This is the middle disc of a wafer platen. It lies between two aluminium discs, 225 mm across, and the three become one piece around a 1,200 W heating element. The platen runs at up to 400 °C in vacuum, but its hollow middle is open to air through the stem, so the joints must be tight.

With the axis as datum:
- The element is 5.9 mm thick. Its two ends rise through the middle at y = ±6.5 mm, bend towards +x on an 8 mm radius, and run out to a single loop of 75 mm radius, each turning into it on a 14 mm radius. It lies in the joint between this disc and the upper one, half in each.
- Two 3 mm probes pass up through the middle at x = ±7.5 mm.
- Two pins, 4 x 16 mm, at x = ±106 mm keep all three discs in line while they are joined.

Make it for 20 platens a year.

Half the element belongs in this disc, so its upper face has a half-round groove 6 mm wide and 3 mm deep. The discs are brazed together, and braze fills the 0.05 mm left around the sheath.

The disc is 8 mm thick. That leaves 5 mm under the groove, and lets the 16 mm pins stand out 4 mm on each side. Their holes are reamed 0.02 mm under size, so this disc holds the pins while the stack is built.

The centre hole is 26 mm because of the element's bend. At the sheath's outer flank, 9.45 mm off the middle, the hole's edge is √(13² - 9.45²) = 8.9 mm out, just past the end of the 8 mm bend. With 22 mm it would be 5.6 mm, and the bend would foul it.

At least 26 mm of brazed face separates air from vacuum. The disc is turned from 6061 plate, like its neighbours in expansion, then milled and reamed.

The model, in build123d:

```python
"""Platen core."""

import math
from build123d import *

ZERO = Vector(0, 0, 0)
RIGHT, BACK, UP = Vector(1, 0, 0), Vector(0, 1, 0), Vector(0, 0, 1)
LEFT = -RIGHT


def both(size, middle=0):
    return middle - size, middle + size


def several(value):
    return list(value) if isinstance(value, (list, tuple, range)) else [value]


def grid(xs, ys, zs=0):
    return [Vector(x, y, z) for x in several(xs) for y in several(ys) for z in several(zs)]


def at(point, way=UP, x=None):
    """The place of a piece whose z axis points that way."""
    x = x or (BACK if abs(way.X) > 0.999 else RIGHT - way * way.X)
    return Plane(point, x, way).location


def on(points, way=UP, x=None):
    return [at(point, way, x) for point in several(points)]


PRESS = 0.02
PLATEN_D = 225
PLATEN_PLATES = (8, 8, 10)
PLATEN_PIN = (4, 16)
PLATEN_PINS = grid(both(106), 0)
ELEMENT_GROOVE = 6
ELEMENT_R = 75
ELEMENT_ENDS = grid(0, both(6.5))
CORE_BORE = 26


def boss(d, length, points=ZERO, way=UP, mode=Mode.ADD):
    with Locations(*on(points, way)):
        Cylinder(d / 2, length, align=(Align.CENTER, Align.CENTER, Align.MIN), mode=mode)


def bore(d, depth, points=ZERO, way=UP):
    boss(d, depth, points, way, Mode.SUBTRACT)


def outline(corners, plane=Plane.XY):
    """A sketch through corners (x, y) or (x, y, radius)."""
    with BuildSketch(plane) as sketch:
        points = [tuple(corner)[:2] for corner in corners]
        turn = sum(a[0] * b[1] - a[1] * b[0] for a, b in zip(points, points[1:] + points[:1]))
        Polygon(*points[::1 if turn > 0 else -1], align=None)
        for x, y, r in [corner for corner in corners if len(corner) == 3]:
            fillet(sketch.vertices().sort_by_distance((x, y, 0))[0], r)
    return sketch.sketch


def turned(corners, point=ZERO, way=UP, mode=Mode.ADD):
    """Revolves corners (diameter, height) or (diameter, height, radius) about the axis through the point."""
    place = Plane(at(point, way))
    section = outline([(d / 2, *rest) for d, *rest in corners], Plane(point, place.x_dir, -place.y_dir))
    revolve(section, Axis(point, way), mode=mode)


def make_ring(inside, outside, length):
    with BuildPart() as ring:
        turned([(inside, 0), (outside, 0), (outside, length), (inside, length)])
    return ring.part


def element_loop(start):
    """Out from the middle, once round, and back."""
    y, knee = ELEMENT_ENDS[1].Y, 14
    centre = Vector(math.sqrt((ELEMENT_R - knee) ** 2 - (y + knee) ** 2), y + knee)
    with BuildLine() as loop:
        Line((start, y), (centre.X, y))
        RadiusArc((centre.X, y), centre.normalized() * ELEMENT_R, -knee)
        ThreePointArc(centre.normalized() * ELEMENT_R, BACK * ELEMENT_R, LEFT * ELEMENT_R)
        mirror(about=Plane.XZ)
    return loop.wire()


def element_groove(z):
    """Half round, in the face at that height."""
    with BuildSketch(Plane(at(ELEMENT_ENDS[1] + UP * z, RIGHT))) as section:
        Circle(ELEMENT_GROOVE / 2)
    sweep(section.sketch, Pos(Z=z) * element_loop(0), mode=Mode.SUBTRACT)


t = PLATEN_PLATES[1]
with BuildPart() as core:
    add(make_ring(CORE_BORE, PLATEN_D, t))
    element_groove(t)
    bore(PLATEN_PIN[0] - PRESS, t, PLATEN_PINS)

result = core.part
```
